- Outer side wall of the hood at each end of a travelling beam; one shape serves both ends.
- Datum: the beam's middle and the hood's lower edge. The hood's skin follows these points (back, up): (-228, 0), (-260, 78), (-197, 443), (-160, 483), (300, 483), (300, 448), with 8 mm bends. A motor cover behind it reaches (378, 448) and (378, 0).
- On the left, the bend of a cable chain passes through at one end of its travel, from 145 to 220 back and 118 to 369 up. On the right, cables pass from 135 to 335 back and 205 to 250 up. Rubber trim takes 2 mm all round.
- A lug inside, 100 to 106 back and 148 to 303 up, carries the hood: 20 kg at 0.9 g.
- 240 a year.

Both ends can share a piece if it is flat and one opening suits both, so I lay the chain's and the cables' zones over each other. Together they need 135 to 335 mm back and 118 to 369 mm up. An opening from 125 to 360 and from 93 to 393 covers them. With the trim in, the chain still has about 17 mm at its side and 22 mm above and below.

The front edge of the opening stops 19 mm behind the lug, so the lug's weld stays on whole sheet. The load there is small: 20 kg at 0.9 g is 180 N level, and the hood's weight adds 196 N downward, so about 265 N in all.

DC01 at 2 mm is stiff enough once the skin and the motor cover are welded round its rim. The outline follows the skin with the same 8 mm corners. The opening's corners have 15 mm, so that the trim bends round them. The blank is laser-cut, its edges are brushed to 0.3 mm, and it is powder coated after welding.

CAD program (OpenSCAD, mm):

```openscad
// Outer cheek, drawn in its place at the right end: x runs along the beam and y back, both from the beam's middle; z runs up from the floor, so the hood's lower edge is at z = 792.

$fn = 96;

SHEET = 2;
EDGE_BREAK = 0.3;  // of the covers' cut edges
HOOD_END = 1095;
HOOD_LOW = 792;
HOOD_TOP = 1275;
HOOD_REAR = 300;
HOOD_FRONT = [[-228, HOOD_LOW], [-260, 870], [-197, HOOD_TOP - 40], [-160, HOOD_TOP]];  // chin, knee, and both edges of the brow
MOTOR_COVER_V = [228, 378];
MOTOR_COVER_TOP = 1240;
CABLE_WAY = [[125, 360], [885, 1185]];  // through the outer cheek, for the cables on the right and the bend of the X chain on the left
CABLE_WAY_R = 15;
HOOD_R = 8;
eps = 0.01;

// The hood's side, rounded at the knee, the brow and the top rear, sharp along its lower edge
module hood_outline() {
    hull() {
        offset(r = HOOD_R) offset(delta = -HOOD_R)
            polygon(concat(HOOD_FRONT, [[HOOD_REAR, HOOD_TOP], [HOOD_REAR, HOOD_LOW]]));
        polygon([HOOD_FRONT[0], [HOOD_REAR, HOOD_LOW], [HOOD_REAR, MOTOR_COVER_TOP]]);
    }
}

// The motor cover's side, reaching well into the hood's
module motor_cover_outline() {
    translate([0, HOOD_LOW])
        square([MOTOR_COVER_V[1], MOTOR_COVER_TOP - HOOD_LOW]);
}

// A sheet with a convex outline, its edges broken on both skins
module broken_sheet() {
    hull() {
        linear_extrude(SHEET) offset(delta = -EDGE_BREAK) children();
        translate([0, 0, EDGE_BREAK])
            linear_extrude(SHEET - 2 * EDGE_BREAK) children();
    }
}

// A round-cornered block or flare over the cable way
module way_block(z, h, r1, r2) {
    hull()
        for (y = [CABLE_WAY[0][0] + CABLE_WAY_R, CABLE_WAY[0][1] - CABLE_WAY_R],
             v = [CABLE_WAY[1][0] + CABLE_WAY_R, CABLE_WAY[1][1] - CABLE_WAY_R])
            translate([y, v, z]) cylinder(h = h, r1 = r1, r2 = r2);
}

module cable_way() {
    flare = EDGE_BREAK + eps;
    way_block(-eps, SHEET + 2 * eps, CABLE_WAY_R, CABLE_WAY_R);
    way_block(-eps, flare, CABLE_WAY_R + flare, CABLE_WAY_R);
    way_block(SHEET - EDGE_BREAK, flare, CABLE_WAY_R, CABLE_WAY_R + flare);
}

module cheek() {
    translate([HOOD_END - SHEET, 0, 0]) rotate([90, 0, 90])
        difference() {
            union() {
                broken_sheet() hood_outline();
                broken_sheet() motor_cover_outline();
            }
            cable_way();
        }
}

cheek();
```
